- This part closes one end of an air slide: it holds the cylinder tube and two guide shafts, and feeds the air. The same part serves both ends.
- Datum: underside of the slide's base, on its centreline. The block stands on the base at 9.5 mm.
- Base: an M6 thread 30.16 mm either side and a hole or slot for a 6 mm dowel on the centreline, all 12 mm outward from the block's inner face.
- Tube: 39.69 mm outside, 38.1 mm bore, axis 50.8 mm high. O-ring cord 2 mm.
- Shafts: 15.875 mm, axes 53.98 mm either side, 32.5 mm high, M6 thread in the end. Other supports set their height.
- The piston may stop against this part. A rod end and a 16 mm washer stand 12 mm out of its face.
- G1/8 port on top; a 3/4-16 shock absorber 49.2 mm to one side, 66.7 mm high; a 1/4-28 stroke adjuster 59.5 mm to the other side, 76 mm high.
- Switch tracks: a 6-32 screw in each side of the block, 62 mm high.
- Air at 6.9 bar. The carriage's bumper strikes with 3.5 kN.
- Room: 30 mm along the travel, 165 mm wide, 105 mm high. 1,200 a year.

Nearly every face has a bore or a thread, so I mill it from 6061 flat bar, 24 mm thick, and anodise it.

The tube's seat is 39.8 mm wide and 7.5 mm deep; its floor bears the tube and stops the piston. An O-ring groove of 43 mm squeezes the 2 mm cord by 17%. Behind the seat a 28 mm chamber, 21 mm deep from the face, takes the rod end with 1.5 mm to spare. The 3 mm wall left sees about 11 MPa at 6.9 bar. The port's 6.5 mm passage drops into this chamber, clear of the seat's floor by 1.25 mm.

The shaft seats are bored with the tube's, 15.9 mm wide but 0.3 mm taller, so they fix spacing and leave height to the supports. Two M6 screws into the shafts take the bumper's blow. Two long M6 screws and a 6 mm dowel fix the block to the base.

The model, in CadQuery:

```python
"""End block. The inner face lies on x = 0."""

import math
import cadquery as cq

INCH = 25.4
LEAD_IN = 0.5  # chamfer of most holes
EDGE = 0.3  # chamfer of other edges
SHOCK_THREAD = (19.05, INCH / 16)  # 3/4-16 UNF, for a shock absorber
ADJUSTER_THREAD = (6.35, INCH / 28)  # 1/4-28 UNF, for a stroke adjuster
TRACK_THREAD = (3.5, INCH / 32)  # 6-32 UNC, for a switch track
PORT_THREAD = (9.728, INCH / 28)
M6_CLEAR, M6_HEAD_ROOM = 6.6, 10.5
WIDTH = 5.75 * INCH
HEIGHT = 3.5 * INCH
BLOCK_T = 24
TUBE_Z = 2 * INCH
SHAFT_Y = (2 + 1 / 8) * INCH
SHAFT_Z = 32.5
ROW_Y = (1 + 3 / 16) * INCH  # block screws, over the base's threads
SIDES = (-1, 1)
BASE_T = 9.5
PIN_D = 6
PIN_SEAT_D = PIN_D - 0.02
PIN_DEPTH, PIN_DRILL, PIN_DRILL_DEPTH = 11.5, 5.8, 13.5
SHAFT_SEAT_D, SHAFT_SEAT_DEPTH = 15.9, 0.25 * INCH  # bored H7 with the tube's seat: the end blocks set the shafts' spacing
SHAFT_SEAT_FLOAT = 0.15  # the seats are oblong, so much up and down: the supports set the shafts' height
TUBE_SEAT_D, TUBE_SEAT_DEPTH = 39.8, 7.5  # in the end block; its floor bears the tube's end and stops the piston
BLOCK_KNEE_Z = 54
BLOCK_TOP_W = 5 * INCH
TUBE_GROOVE_D, TUBE_GROOVE_W, TUBE_GROOVE_AT = 43, 2.7, 2.8  # O-ring groove
CHAMBER_D, CHAMBER_DEPTH = 28, 21  # receives the piston nut and the air
PORT_DEPTH, PORT_DRILL_DEPTH, PASSAGE_D = 9, 12, 6.5
SHOCK_Y, SHOCK_Z = -(1 + 15 / 16) * INCH, (2 + 5 / 8) * INCH
SHOCK_RECESS_D, SHOCK_RECESS_DEPTH = 36.5, 6.8
ADJUSTER_Y, ADJUSTER_Z = 59.5, 76
TRACK_Z = 62
TRACK_DEPTH, TRACK_DRILL_DEPTH = 6, 8.5
BLOCK_SCREW_L = 75
BLOCK_SCREW_SEAT_Z = BLOCK_SCREW_L + 0.7
SHAFT_SCREW_SINK = 6.5
BLOCK_LEAN = math.atan((WIDTH - BLOCK_TOP_W) / 2 / (HEIGHT - BLOCK_KNEE_Z))
TRACK_Y = WIDTH / 2 - (TRACK_Z - BLOCK_KNEE_Z) * math.tan(BLOCK_LEAN)


def facing(at, way):
    """A plane on a face whose outward normal is way; holes go in against it."""
    return cq.Plane(origin=at, normal=way)


def plain_hole(plane, d, depth):
    """The cutter of a flat-bottomed hole."""
    return cq.Workplane(plane).circle(d / 2).extrude(-depth)


def sunk_hole(plane, d, depth, lead=LEAD_IN):
    """The cutter of a flat-bottomed hole with a 90 degree lead-in."""
    cone = cq.Solid.makeCone(d / 2 + lead, d / 2, lead, plane.origin, plane.zDir * -1)
    return plain_hole(plane, d, depth).union(cone)


def blind_thread(plane, thread, depth, drilled, lead=LEAD_IN):
    """The cutter of a tapped hole with its lead-in and the tap drill's run-on."""
    return sunk_hole(plane, thread[0], depth, lead).union(plain_hole(plane, tap_drill(thread), drilled))


def tap_drill(thread):
    """The stock drill for a thread, to the nearest tenth."""
    return round(thread[0] - thread[1] + 0.001, 1)


BLOCK_OUTLINE = [(-WIDTH / 2, BASE_T), (WIDTH / 2, BASE_T), (WIDTH / 2, BLOCK_KNEE_Z), (BLOCK_TOP_W / 2, HEIGHT),
                 (-BLOCK_TOP_W / 2, HEIGHT), (-WIDTH / 2, BLOCK_KNEE_Z)]
TRACK_HOLES = [((BLOCK_T / 2, s * TRACK_Y, TRACK_Z), (0, s * math.cos(BLOCK_LEAN), math.sin(BLOCK_LEAN))) for s in SIDES]

inner, outer, up, down = (-1, 0, 0), (1, 0, 0), (0, 0, 1), (0, 0, -1)

block = (
    cq.Workplane("YZ")
    .polyline(BLOCK_OUTLINE)
    .close()
    .extrude(BLOCK_T)
    .faces("<X or >X")
    .edges()
    .chamfer(EDGE)
)

# tube seat and air chamber
tube = facing((0, 0, TUBE_Z), inner)
block = block.cut(sunk_hole(tube, TUBE_SEAT_D, TUBE_SEAT_DEPTH)).cut(plain_hole(tube, CHAMBER_D, CHAMBER_DEPTH))
block = block.cut(plain_hole(facing((TUBE_GROOVE_AT, 0, TUBE_Z), inner), TUBE_GROOVE_D, TUBE_GROOVE_W))

# shaft seats
block = block.cut(
    cq.Workplane("YZ")
    .pushPoints([(s * SHAFT_Y, SHAFT_Z) for s in SIDES])
    .slot2D(2 * SHAFT_SEAT_FLOAT + SHAFT_SEAT_D, SHAFT_SEAT_D, 90)
    .extrude(SHAFT_SEAT_DEPTH)
)
for s in SIDES:
    rim = cq.selectors.BoxSelector(
        (-0.1, s * SHAFT_Y - SHAFT_SEAT_D / 2 - 1, SHAFT_Z - SHAFT_SEAT_D / 2 - 1),
        (0.1, s * SHAFT_Y + SHAFT_SEAT_D / 2 + 1, SHAFT_Z + SHAFT_SEAT_D / 2 + 1),
        boundingbox=True,
    )
    block = block.edges(rim).chamfer(LEAD_IN)

# shaft screws
for s in SIDES:
    plane = facing((BLOCK_T, s * SHAFT_Y, SHAFT_Z), outer)
    block = block.cut(sunk_hole(plane, M6_HEAD_ROOM, SHAFT_SCREW_SINK, EDGE)).cut(plain_hole(plane, M6_CLEAR, BLOCK_T))

# room for a shock absorber's stop collar
block = block.cut(sunk_hole(facing((0, SHOCK_Y, SHOCK_Z), inner), SHOCK_RECESS_D, SHOCK_RECESS_DEPTH, EDGE))
for x, way in ((SHOCK_RECESS_DEPTH, inner), (BLOCK_T, outer)):
    block = block.cut(sunk_hole(facing((x, SHOCK_Y, SHOCK_Z), way), SHOCK_THREAD[0], BLOCK_T / 2))
for x, way in ((0, inner), (BLOCK_T, outer)):
    block = block.cut(sunk_hole(facing((x, ADJUSTER_Y, ADJUSTER_Z), way), ADJUSTER_THREAD[0], BLOCK_T))

# block screws
for s in SIDES:
    plane = facing((BLOCK_T / 2, s * ROW_Y, HEIGHT), up)
    block = block.cut(sunk_hole(plane, M6_HEAD_ROOM, HEIGHT - BLOCK_SCREW_SEAT_Z)).cut(plain_hole(plane, M6_CLEAR, HEIGHT))

# dowel
dowel = facing((BLOCK_T / 2, 0, BASE_T), down)
block = block.cut(sunk_hole(dowel, PIN_SEAT_D, PIN_DEPTH)).cut(plain_hole(dowel, PIN_DRILL, PIN_DRILL_DEPTH))

# G1/8 port and its passage
port = facing((BLOCK_T / 2, 0, HEIGHT), up)
block = (
    block.cut(plain_hole(port, PORT_THREAD[0], PORT_DEPTH))
    .cut(plain_hole(port, tap_drill(PORT_THREAD), PORT_DRILL_DEPTH))
    .cut(plain_hole(port, PASSAGE_D, HEIGHT - TUBE_Z))
)

for at, way in TRACK_HOLES:
    block = block.cut(blind_thread(facing(at, way), TRACK_THREAD, TRACK_DEPTH, TRACK_DRILL_DEPTH, EDGE))

result = block
```
